A hand mangle's folding table hooks onto the side frames at its inner edge. This part, screwed under the table near each end, is the hook. The datum is the frame's inner face.

- The table's underside lies on the frame. There the frame is 26 mm thick and has a notch across it, 24 mm wide and 15 mm deep. The notch's outer wall leans 2.5 degrees and its top edge is rounded to 2 mm.
- When someone leans on the table, it pulls outward on one catch with up to 1.05 kN.
- Lifting the table's edge by about 10 mm must free it.
- The table may shift at most 2 mm either way along the rollers.
- The table is beech, 16 mm thick.
- Left and right ends should use the same part.
- 1,600 a year.

The pull acts inside the frame, but the screws can only sit beside it, so the part is a flat tee. One arm reaches 19 mm into the notch, and the leg runs outward under the table, 1 mm from the frame's face. With one at each end, that gap also limits the table's shift to 1 mm.

Eight millimetre mild steel plate gives the hook its depth without a bend: it drops 8 mm into the notch, 6 mm of it below the rounded edge, and lifts out easily. The arm is 14 mm wide and sees about 42 MPa.

The load passes 17.5 mm beside the screw line and tries to twist the leg. Five countersunk 4 mm screws at 18 mm pitch bring the worst one to about 290 N, which needs a pull test in beech.

The second arm carries nothing. It makes the plate symmetrical, so one laser-cut piece fits both ends.

The part in FreeCAD (millimetres):

```python
"""Table catch, drawn upside down: the table's underside is at z = 0, and outward is +y.

The frame's inner face is at x = 8 at one end of the table and at x = -8 at the other.
"""

import FreeCAD as App
import Part
from FreeCAD import Vector

CATCH_W, CATCH_T, CATCH_ARM, CATCH_LEG, CATCH_PLAY = 14, 8, 27, 90, 1  # a flat tee: an arm in the frame's notch, the leg beside the frame
CATCH_FIRST, CATCH_PITCH, CATCH_COUNT = 10, 18, 5
WOOD_D = 4
WOOD_CLEAR = 4.5

CATCH_HOLES = [CATCH_FIRST + k * CATCH_PITCH for k in range(CATCH_COUNT)]
CATCH_PLATE = [
    (CATCH_ARM, -CATCH_W / 2),
    (CATCH_ARM, CATCH_W / 2),
    (CATCH_W / 2, CATCH_W / 2),
    (CATCH_W / 2, CATCH_LEG),
    (-CATCH_W / 2, CATCH_LEG),
    (-CATCH_W / 2, CATCH_W / 2),
    (-CATCH_ARM, CATCH_W / 2),
    (-CATCH_ARM, -CATCH_W / 2),
]


def upright_edges(shape, points):
    """The vertical edges of shape that stand on the given (x, y) points."""
    return [
        e
        for e in shape.Edges
        if any(all(abs(v.X - x) < 1e-4 and abs(v.Y - y) < 1e-4 for v in e.Vertexes) for x, y in points)
    ]


outline = [Vector(x, y, 0) for x, y in CATCH_PLATE]
plate = Part.Face(Part.makePolygon(outline + outline[:1])).extrude(Vector(0, 0, CATCH_T))

# inner corners, then the ends of the arm and the leg
inner = [CATCH_PLATE[2], CATCH_PLATE[5]]
ends = [p for p in CATCH_PLATE if p not in inner]
plate = plate.makeFillet(CATCH_PLAY, upright_edges(plate, inner))
plate = plate.makeFillet(2, upright_edges(plate, ends))

# countersunk holes for wood screws
sink = WOOD_D - WOOD_CLEAR / 2  # depth of the 90 degree countersink
for y in CATCH_HOLES:
    plate = plate.cut(Part.makeCylinder(WOOD_CLEAR / 2, CATCH_T + 2, Vector(0, y, -1)))
    plate = plate.cut(Part.makeCone(WOOD_CLEAR / 2, WOOD_D, sink, Vector(0, y, CATCH_T - sink)))

result = plate
Part.show(result)
```
